The ankle axle of a prosthetic foot is pressed into two cheeks. It has a head at one end; we need the piece that keeps it at the other.

The cheek has a counterbore, 18.2 mm in diameter and 1.5 mm deep. The axle's end stands 0.05 mm above its floor and has an M8 thread, 12 mm deep. The press fit carries the working load; your piece only has to stop the axle from creeping, against a side force of some 200 N. It must not squeeze the cheek.

The outside should be practically flush, since a soft cover and trousers rub past it. Clinics take it off with a hand tool for repairs. It gets wet. 300 a year.

Creep is all it has to stop, so the cap is a thin disc with a threaded stem, turned from 303 stainless, which machines freely and stands the wet.

The head is 18 x 1.5 mm. It fills the counterbore with 0.1 mm all round and ends up 0.05 mm proud. Because the axle's end is higher than the floor, the head tightens on the axle and leaves the cheek unpinched.

The stem is 10 mm long. Its first 2 mm are relieved to the thread's root, so the head can seat fully, and 8 mm of M8 remain, far more than 200 N needs.

A slot or raised hexagon would catch on cloth, so the drive is a 4 mm hexagon socket. It is only 2 mm deep, as it runs into the relieved neck, where about 0.8 mm of wall is left at its corners. The cap is therefore tightened gently, to 3 N m, with thread locker.

The part in build123d (millimetres):

```python
"""Axle cap."""

import math
from build123d import *

PITCH = {4: 0.7, 5: 0.8, 6: 1, 8: 1.25, 10: 1.5}
AXLE_HEAD_D, AXLE_HEAD_T = 18, 1.5
AXLE_THREAD, AXLE_CAP_L, AXLE_CAP_KEY = 8, 10, 4
PIN_EDGE = 0.3
CAP_RELIEF = 2
CAP_SOCKET = 2


def sin(degrees):
    return math.sin(math.radians(degrees))


def tan(degrees):
    return math.tan(math.radians(degrees))


def outline(corners):
    """A closed outline through (x, y) or (x, y, corner radius)."""
    points = [Vector(*corner[:2]) for corner in corners]
    ends = []
    for k, (corner, point) in enumerate(zip(corners, points)):
        back, on = (points[k - 1] - point).normalized(), (points[(k + 1) % len(points)] - point).normalized()
        radius, half = corner[2] if len(corner) > 2 else 0, back.get_angle(on) / 2
        middle = point + (back + on).normalized() * (radius / sin(half) - radius) if radius else None
        ends.append((point + back * (radius / tan(half)), middle, point + on * (radius / tan(half))))
    edges = []
    for (start, middle, end), (following, _, _) in zip(ends, ends[1:] + ends[:1]):
        if middle:
            edges.append(Edge.make_three_point_arc(start, middle, end))
        if (following - end).length > 1e-6:
            edges.append(Edge.make_line(end, following))
    face = Face(Wire(edges))
    return face if face.normal_at().Z > 0 else -face


def side_view(corners):
    return Plane.XZ * outline(corners)


def turned(corners):
    """A round body about z through (radius, z)."""
    return Solid.revolve(side_view(corners), 360, Axis.Z)


def point_of(diameter):
    return diameter / 2 / tan(59)


def cap_outline(head_d, head_t, thread, length):
    root, end = thread / 2 - 0.7 * PITCH[thread], -head_t - length
    return [(0, 0), (head_d / 2 - PIN_EDGE, 0), (head_d / 2, -PIN_EDGE), (head_d / 2, -head_t), (root, -head_t), (root, -head_t - CAP_RELIEF),
            (thread / 2, -head_t - CAP_RELIEF), (thread / 2, end + thread / 2 - root), (root, end), (0, end)]


head_d = AXLE_HEAD_D
head_t = AXLE_HEAD_T
thread = AXLE_THREAD
length = AXLE_CAP_L
key = AXLE_CAP_KEY

with BuildPart() as cap:
    revolve(side_view(cap_outline(head_d, head_t, thread, length)), Axis.Z)
    with BuildSketch():
        RegularPolygon(key / 2, 6, major_radius=False)
    extrude(amount=-CAP_SOCKET, mode=Mode.SUBTRACT)
    add(turned([(0, 0), (key / 2, 0), (key / 2, -CAP_SOCKET - 1), (0, -CAP_SOCKET - 1 - point_of(key))]), mode=Mode.SUBTRACT)

result = cap.part
```
